Design the hand-tightened closure for the seven small side necks of a glass fermenter, 1,400 a year, which is steamed on the vessel at 121 °C and must hold a soft stopper down against 1 bar. With the neck's mouth as zero, the glass carries a GL25 round thread, 25 x 3.5 mm, from -3 to -14 mm with run-outs to -15.5 mm; the stopper's flange, 22 mm across and 3 mm thick, lies on the mouth and seals when pressed to 2.5 mm. Tubes and 12 mm probes pass through the middle, and round a probe the stopper has a soft collar, 18.1 mm wide at the flange and 17.2 mm at +5 mm, that has to be wedged inward, while the probe's hard collar begins at +8 mm; users turn the cap with about 0.5 N m.

At 0.5 N m the thread presses with roughly 500 / (0.2 × 25) = 100 N. Pressure on the 18 mm neck lifts with 0.1 × 254 = 25 N, so the stopper stays squeezed.

With 1,400 a year an injection mould pays, with a core that unscrews from the round thread. PP stands 121 °C, though its life over many cycles has to be tested.

The skirt reaches down to -15.5 mm and covers the whole glass thread, about three turns. The wall is about 3 mm and the top 2.5 mm, near enough alike to cool evenly. In the top, 100 N gives a shear of only 100 / (π × 25 × 2.5) = 0.5 MPa. The top ends at +5 mm, so the cap can be loosened by 3 mm before it meets a probe's collar.

The 17 mm hole is smaller than the stopper's soft collar all the way up and wedges it onto the probe. Outside, the 31 mm body has 1° of draft and twelve flutes 0.7 mm deep for wet fingers.

The part in CadQuery (millimetres):

```python
"""Side cap."""

from math import radians, tan
import cadquery as cq

SEAL = 2.5
GL25 = (25, 3.5)
CAP_FLUTES = (12, 5, 0.7)
SIDE_CAP_D = 31


def open_cap(d, thread, low, ceiling, top, hole, draft=0, corner=1):
    """An open-topped screw cap; z = 0 is the mouth that it closes."""
    r = lambda z: d / 2 - z * tan(radians(draft))
    bore = thread[0] / 2
    return (
        cq.Workplane("XZ")
        .moveTo(bore, low)
        .lineTo(r(low), low)
        .lineTo(r(top - 1), top - 1)
        .lineTo(r(top) - 1, top)
        .lineTo(hole / 2, top)
        .lineTo(hole / 2, ceiling)
        .lineTo(bore - corner, ceiling)
        .tangentArcPoint((bore, ceiling - corner), relative=False)
        .close()
        .revolve(360, (0, 0, 0), (0, 1, 0))
    )


def flutes(d, count, cutter, depth, draft=0):
    flute = (
        cq.Workplane("XY")
        .cylinder(80, cutter / 2)
        .rotate((0, 0, 0), (0, 1, 0), -draft)
        .val()
    )
    return (
        cq.Workplane("XY")
        .polarArray((d + cutter) / 2 - depth, 180 / count, 360, count)
        .eachpoint(lambda loc: flute.moved(loc))
    )


def make_cap(d, thread, low, top, hole, grip):
    cap = open_cap(d, thread, low, SEAL, SEAL + top, hole, draft=1, corner=1)
    return cap.cut(flutes(d, *grip, draft=1))


result = make_cap(SIDE_CAP_D, GL25, -15.5, 2.5, 17, CAP_FLUTES)
```
